- Covers a ring of eight screw heads and a locating pin round a robot joint, and stops the pin from working out.
- It lies in a groove turned in the joint's outside: 85 mm across at the floor, 8 mm wide, between walls 86 mm across. At three of its places, on cast housings, the wall farther from the joint's mouth is only 85.4 mm across.
- The heads and the pin lie 0.25 mm below the groove's floor.
- Technicians take it off on site to reach the screws and put it back.
- It must not stand proud: hands and sleeves pass over it.
- Wiped with cleaners; 0 to 50 °C.
- The arm has four such places, so 4,000 a year.

The groove's walls are 85.4 to 86 mm across and its floor is 85 mm, so a closed rigid ring could not get in. The band has to open and spring shut again.

It is a strip of 301 stainless spring steel, cut to length and rolled tighter than its seat so that it grips without a fastener. Stainless needs no paint, which would wear each time the band came off.

At 0.5 mm thick it is 86 mm across, flush with the wall at the joint's mouth. On the three cast housings it stands 0.3 mm proud of the other wall, which hands and sleeves can feel. A band thin enough to lie flush there would be only 0.2 mm thick and grip weakly, so the housings' designer is asked to bring the casting up from 85.4 to at least 86 mm across at that wall. The band is drawn to suit, and stands proud there until that is done. It is 7.8 mm wide, 0.1 mm clear of each wall, so it drops in easily while the walls keep it from walking sideways. The ends stop 0.6 mm apart: enough to close fully, and narrow enough to hide the screws. The arm runs on at both sides of the groove, so the band cannot slide off over an end: it comes off sideways, with its ends drawn about 85 mm apart. That bends its back to about 193,000 × 0.5 × 85 / (3π × 42.75²) = 480 MPa, and somewhat more because it is rolled tighter than its seat. Full-hard 301 yields at about 965 MPa, so in that temper it springs shut again.

The model, in CadQuery:

```python
"""Small trim band, about z. z = 0 is the joint's mouth, and the groove lies below it, from -1 to -9."""

import math
import cadquery as cq

BAND_T, BAND_PLAY = 0.5, 0.1
LIP = 1  # at the mouth of a socket; it keeps the trim band in its seat
BAND_SPLIT = 0.6  # gap between a trim band's ends


class Joint:
    """Sizes of a joint: large for J1 to J3, small for J4 to J6. z runs from the output to the cap, x along the branch."""

    def __init__(self, name):
        pick = lambda large, small: large if name == "Large" else small
        # Outside
        self.r = pick(63, 43)
        self.band = pick(12, 9)  # depth of the socket under the trim band; the band is narrower by the lip and its play


SMALL = Joint("Small")

j = SMALL

split_angle = math.degrees(BAND_SPLIT / j.r)
z0, z1 = BAND_PLAY - j.band, -LIP - BAND_PLAY
band = (
    cq.Workplane("XZ")
    .moveTo(j.r - BAND_T / 2, (z0 + z1) / 2)
    .rect(BAND_T, z1 - z0)
    .revolve(360 - split_angle, (0, 0), (0, 1))
    .rotate((0, 0, 0), (0, 0, 1), 180 + split_angle / 2)
)

result = band
```
